Design the fixed axle on which the parking latch of a belt squat machine swings.

Measured from the axle's middle:
- The latch turns on two bronze bushes with a 25.4 mm bore, each gripping from 95 to 113 mm out.
- Beyond them stand two square-tube stubs. Their inner walls, at 114 mm, have 25.6 mm holes. Their outer walls have inside faces at 162 mm, 11 mm clearance holes and a thickness of 2.5 mm.
- An M10 x 30 screw with 4.2 mm of washers comes through each outer wall.
- An M8 lock screw presses on the axle from above at 139 mm.

The parked load is 3.1 kN, normally halved between the bushes. The latch swings a fraction of a turn, by hand, many times a day. The axle is slid in endways through the bushes into one stub, and the other stub is then pushed over its free end. Indoors; 1,000 a year.

The bushes keep their plain 25.4 mm bore, and I take the running clearance off the shaft: 25.25 mm, which leaves 0.15 mm.

Strength is no issue. Each bush bears about 11 mm inside its stub's wall, so even 3.1 kN on one side gives 34 N·m, or 22 MPa. The material is C45, turned and blackened. Paint would use up the clearance.

At 324 mm long, the shaft fills the space between the outer walls. The end screws pull each wall against solid steel and cannot bend it in.

Each end has an M10 thread 28 mm deep, drilled on to 34 mm. The screw reaches 23 mm in, so it tightens before it bottoms. The lock screw lands over this hole, where the shaft still has more than 7 mm of wall. A 2 mm chamfer at both ends finds the bushes as the shaft slides in.

The model, in OpenSCAD:

```openscad
// Latch shaft, along z from one end; its middle, the brief's datum, lies at z = 162.

$fn = 96;
eps = 0.01;

LATCH_SHAFT_D = 25.4;
LATCH_SHAFT_L = 324;
SHAFT_LEAD = 2;
SHAFT_THREAD_L = 28;
SHAFT_DRILL_L = 34;
LATCH_PLAY = 0.15;

d = LATCH_SHAFT_D - LATCH_PLAY;
length = LATCH_SHAFT_L;

point = 8.5 / 2 * tan(20);

// A (radius, z) outline revolved about z.
module turned(outline) {
    rotate_extrude() polygon(outline);
}

module bore() {
    turned([
        [0, -eps], [5, -eps], [5, SHAFT_THREAD_L],
        [8.5 / 2, SHAFT_THREAD_L], [8.5 / 2, SHAFT_DRILL_L],
        [0, SHAFT_DRILL_L + point]
    ]);
}

module shaft() {
    difference() {
        turned([
            [0, 0], [d / 2 - SHAFT_LEAD, 0], [d / 2, SHAFT_LEAD],
            [d / 2, length - SHAFT_LEAD], [d / 2 - SHAFT_LEAD, length],
            [0, length]
        ]);
        bore();
        translate([0, 0, length]) mirror([0, 0, 1]) bore();
    }
}

shaft();
```
